Under a camera's bearing housing, one piece must hold the lower bearing in and carry the pan motor and a home sensor. From the pan axis: the housing, 69 mm in diameter, is cut flat at 30 mm on the motor's side and opposite; its end has six M3 threads on a 62 mm circle, the first 30 degrees from the motor's direction, and the bearing's 55 mm outer ring ends flush with it. A gear's 36 mm hub turns through the middle; the gear's face runs 7 mm below the housing and carries, at 34.5 mm, a screw head 1.65 mm high for the sensor to see. The motor, 36 mm in diameter with a 14 mm nose and two M3 threads 27 mm apart crosswise, stands above at 49 mm with its shaft down and gives 1.6 N m to a pinion of 20 mm pitch diameter. The sensor, threaded M5 × 0.5, stands opposite at 34.5 mm. All of it must enter a 138 mm bore. The bearing may push with 410 N. Sixty are built yearly.

All three jobs meet in the plane of the housing's end, so one flat laser-cut plate of 304 does them. It is tumbled, because its edges lie beside leads.

I make it 3 mm thick. That gives the sensor's fine thread six turns and leaves 4 mm to the gear's face, enough for low screw heads: button heads, 1.65 mm high, clear the sensor's passing screw by 0.7 mm.

The central opening is 49 mm. It clears the turning hub by 6.5 mm and still covers 3 mm of the bearing's outer ring. Six M3 screws share the 410 N, about 70 N each.

A 38 mm wide arm reaches out to the motor, with a 14.2 mm hole for its nose and two 3.4 mm holes. The motor's 1.6 N m puts about 60 N on each of those screws as a couple; with the 170 N that push its pinion away, the worse one bears about 120 N, which an M3 takes easily. The arm's corners are rounded by 8 mm and reach 66 mm from the axis, 3 mm inside the bore. A small lobe on the other side holds the sensor.

CAD program (FreeCAD, mm):

```python
"""Pan plate. Holds the lower bearing in, and carries the pan motor and the home sensor."""

import math
import FreeCAD as App
import Part
from FreeCAD import Vector

CLEAR = {3: 3.4, 4: 4.5, 5: 5.5, 6: 6.6, 8: 9, 10: 11, 12: 13.5, 16: 17.5}  # clearance holes
NIP = 0.01
BEARINGS = {"3201": (12, 32, 15.9, 58), "3203": (17, 40, 17.5, 96), "7001": (12, 28, 8, 22), "7203": (17, 40, 12, 65), "608": (8, 22, 7, 12), "6004": (20, 42, 12, 69),
            "6006": (30, 55, 13, 120), "6208": (40, 80, 18, 370), "61814": (70, 90, 10, 140), "61914": (70, 100, 16, 350)}  # bore, outside, width, grams
BOSS_R = 34.5
BOSS_SCREWS = 31
PAN_TEETH = (78, 20)
PAN_MOTOR_AT = sum(PAN_TEETH) / 2
PAN_HOME = (34.5, 180)


def polar(r, angle):
    return r * math.cos(math.radians(angle)), r * math.sin(math.radians(angle))


def disc(r, x=0, y=0):
    """A round of the plate's thickness, its top at z = 0."""
    return Part.makeCylinder(r, 3, Vector(x, y, -3))


PAN_SEAT = BEARINGS["6006"][1] / 2 - NIP

arm = Part.makeBox(PAN_MOTOR_AT + 16, 38, 3, Vector(0, -19, -3))
corners = [e for e in arm.Edges if e.BoundBox.ZLength > 2 and e.CenterOfMass.x > PAN_MOTOR_AT]
arm = arm.makeFillet(8, corners)

plate = disc(BOSS_R + 1).multiFuse([arm, disc(8, *polar(*PAN_HOME))]).removeSplitter()

holes = [disc(2.5, *polar(*PAN_HOME))]  # M5 x 0.5
holes.append(disc(PAN_SEAT - 3))
for k in range(6):
    holes.append(disc(CLEAR[3] / 2, *polar(BOSS_SCREWS, 30 + 60 * k)))
holes.append(disc(7.1, PAN_MOTOR_AT, 0))
for y in (-27 / 2, 27 / 2):
    holes.append(disc(CLEAR[3] / 2, PAN_MOTOR_AT, y))

result = plate.cut(holes)
Part.show(result)
```
